In a wire stripper, each half of the head is a zinc casting that swings 4.5° behind a steel handle on one pin. From the plane where the two touch, the handle is 3 mm thick in front with a 5.15 mm hole, and must turn freely on the pin. The casting behind has a 4.1 mm hole through a 3.5 mm floor, then a round recess 7.3 mm across at the floor and 1 mm deep; nothing may stand out of it, since the tool lies on that face. Stripping the toughest wire loads the pin with about 100 N across, and up to 160 N along its axis, because the wire pulls in front of the handle. Two pins go into each tool, 400,000 a year.

The casting holds the pin and the handle turns on it, so this is a rivet with a shoulder. The shoulder is 5 mm across and 3.2 mm long, 0.2 mm more than the handle, which keeps the joint free after setting. A 7.4 mm head holds the handle on.

The 4 mm tail passes the zinc floor. Upsetting a solid tail could crush the casting, so the end is hollow, with a 2.6 mm bore, and is rolled over instead. The set head is 6 mm across and 0.8 mm high, so it stays 0.2 mm below the casting's back. At 160 N it presses on the zinc with 160 / 15.1 = 11 MPa.

C10C is soft enough to roll over. The rivet is cold-headed and nickel-plated.

The part in FreeCAD (millimetres):

```python
"""Carrier rivet."""

import math

import FreeCAD as App
import Part
from FreeCAD import Vector

END_PLAY = 0.2
LEVER_T = 3
CARRIER_WALL = 3.5
CARRIER_RIVET = (7.4, 1.5, 5, LEVER_T + END_PLAY, 4, CARRIER_WALL, 6, 0.8, 2.6)  # hollow tails roll over without crushing the zinc

head_d, head_h, d, length, tail_d, tail_length, tail_head_d, tail_head_h, bore = CARRIER_RIVET

top = length + head_h
end = -tail_length - tail_head_h
head_r = head_h / 4
tail_r = tail_head_h / 2


def line(*points):
    return Part.makePolygon([Vector(x, 0, z) for x, z in points]).Edges


def arc(x, z, r, start):
    """A quarter turn clockwise about (x, z), from the start angle in degrees."""
    angles = [math.radians(start - a) for a in (0, 45, 90)]
    return Part.Arc(*[Vector(x + r * math.cos(a), 0, z + r * math.sin(a)) for a in angles]).toShape()


edges = line((0, top), (head_d / 2 - head_r, top))
edges.append(arc(head_d / 2 - head_r, top - head_r, head_r, 90))
edges += line(
    (head_d / 2, top - head_r),
    (head_d / 2, length),
    (d / 2, length),
    (d / 2, 0),
    # A rivet's tail below its shoulder at z = 0, as set.
    (tail_d / 2, 0),
    (tail_d / 2, -tail_length),
    (tail_head_d / 2, -tail_length),
    (tail_head_d / 2, end + tail_r),
)
edges.append(arc(tail_head_d / 2 - tail_r, end + tail_r, tail_r, 0))
edges += line((tail_head_d / 2 - tail_r, end), (bore / 2 + tail_r, end))
edges.append(arc(bore / 2 + tail_r, end + tail_r, tail_r, -90))
edges += line(
    (bore / 2, end + tail_r),
    (bore / 2, -tail_length),
    (0, bore / 6 - tail_length),
    (0, top),
)

profile = Part.Face(Part.Wire(edges))
result = profile.revolve(Vector(0, 0, 0), Vector(0, 0, 1), 360)
Part.show(result)
```
